This beam crosses the end of a separator's welded frame, between two legs 140 mm wide that stand 1,420 mm apart. Two such beams lie one above the other at each end, 620 mm apart, tied by two posts 280 mm either side of the machine's middle, which is 670 mm from one leg and 750 mm from the other; the upper corners have gussets. The upper beam carries one end of a heavy drum, a steady 10 kN at the middle, through a seat 220 × 80 mm at one end of the machine and 480 × 100 mm at the other. One design must serve all four places, in a wet plant, which makes 240 a year.

The seats are up to 100 mm wide, so the beam must offer a broad flat top. I lay a 140 × 50 × 6 channel with its web up. Standing on edge it would be about seven times stronger, but its flange gives only 50 mm of seat.

Flat, its section modulus at the toes is 7.8 cm³. The posts pass about half the load to the lower beam. With hinged ends the middle would see 2.5 kN × 0.47 m + 5 kN × 0.17 m = 2.0 kNm, or 260 MPa, too much for S235. The welded, gusseted ends take back about 0.7 kNm, which leaves roughly 170 MPa, an estimate still to be tested. The end welds therefore carry real moment.

The piece is sawn square to 1,420 mm, welded and painted. It has no holes, since everything on it is welded in place, so one piece fits all four positions.

CAD program (OpenSCAD, mm):

```openscad
// Cross beam, drawn on end: its length runs up z from 0, the web's outer face is on y = 0 and the toes point to +y.
//
// In the frame it lies level, with that face up and the toes down.

$fn = 96;

FRONT_X = 720;
BACK_X = -800;
BIG = 140;
TOE = 50;
WEB = 6;
depth = BIG;
length = FRONT_X - BACK_X - 2 * TOE;
eps = 0.01;

module bar() {
    linear_extrude(height = length)
        difference() {
            translate([-depth / 2, 0])
                square([depth, TOE]);
            translate([-depth / 2 + WEB, WEB])
                square([depth - 2 * WEB, TOE - WEB + eps]);
        }
}

bar();
```
